A short circuit must trip a breaker at once. The current in a flat conductor magnetises this yoke, which pulls an armature on the trip bar.
- Datum: the conductor's rear face at y = 0, y toward the armature; heights are measured down from the trip bar's axis, which lies at y = 11.
- Conductor: brass, 15 mm wide, 3 thick. The yoke sits on its rear face. A bimetal 1.5 mm thick lies on its front and must stay free to bend.
- Armature: 22.6 mm wide. Ready to trip, its face is at y = 11.8, 18.5 mm below the axis. Stop it when its face reaches y = 8.5, 23 mm below.
- Turning the trip bar takes about 0.11 N m (estimate).
- Room: 14 to 24.5 mm below the axis, 3 mm behind the conductor, 15 to each side.
- 18,000 a year, three per breaker.

A single conductor makes one turn, so the iron has to lead its field round to the armature. A U of soft steel does this and leaves the front open for the bimetal. A progressive die trims, bends and parts it, and nickel plating prepares it for brazing.

The strip is 2.5 mm thick and 9 mm high, so each pole has 22.5 mm2. At 3,000 A the two gaps of 3.3 mm see 1.26e-6 x 3,000 / 0.0066 = 0.57 T. That pulls with about 6 N, and 6 N x 18.5 mm = 0.11 N m. The trip should therefore come near fifteen times the rated 200 A, which is to be tested.

Inside, the U is 17.6 mm wide: 15 for the conductor and 1.3 at each side for the bend radii, so that its back lies flat for brazing. The arms reach 8.5 mm forward. They stop the armature there and leave 4 mm in front of the bimetal.

The model, in FreeCAD:

```python
"""Magnet yoke. A U round the conductor (the breaker's heater), whose rear face lies on y = 0. Its poles stop the armature.
z = 0 is the yoke's lower edge, 23 mm below the trip bar's axis, and z points up.
HEATER_Y, TRIP_BAR and YOKE_H are places in the breaker, measured from its middle and its back."""

import FreeCAD as App
import Part
from FreeCAD import Vector

PARTING_H = 46
LOAD_T = 3
HEATER_W = 15
HEATER_Y = -49
TRIP_BAR = Vector(-41, PARTING_H, 0)
ARMATURE_T = 1.5
YOKE_H, YOKE_L, YOKE_T, YOKE_R = 23, 9, 2.5, 1.3
SEAR_OVERRUN = 2.5


def turned(point, about, angle):
    return about + App.Rotation(Vector(0, 0, 1), angle).multVec(point - about)


def rounded_block(half_width, y0, y1, radius):
    """A block symmetric about x = 0, with its two upright edges at y0 rounded."""
    block = Part.makeBox(2 * half_width, y1 - y0, YOKE_L, Vector(-half_width, y0, 0))
    corners = [e for e in block.Edges
               if abs(e.CenterOfMass.y - y0) < 1e-3 and abs(e.CenterOfMass.z - YOKE_L / 2) < 1e-3]
    return block.makeFillet(radius, corners)


pole = turned(Vector(TRIP_BAR.x - ARMATURE_T, YOKE_H, 0), TRIP_BAR, -SEAR_OVERRUN).x
x, reach = HEATER_W / 2 + YOKE_R + YOKE_T / 2, pole - HEATER_Y + LOAD_T
outside = rounded_block(x + YOKE_T / 2, -YOKE_T, reach, YOKE_R + YOKE_T)
inside = rounded_block(x - YOKE_T / 2, 0, reach + 1, YOKE_R)
yoke = outside.cut(inside)

result = yoke
Part.show(result)
```
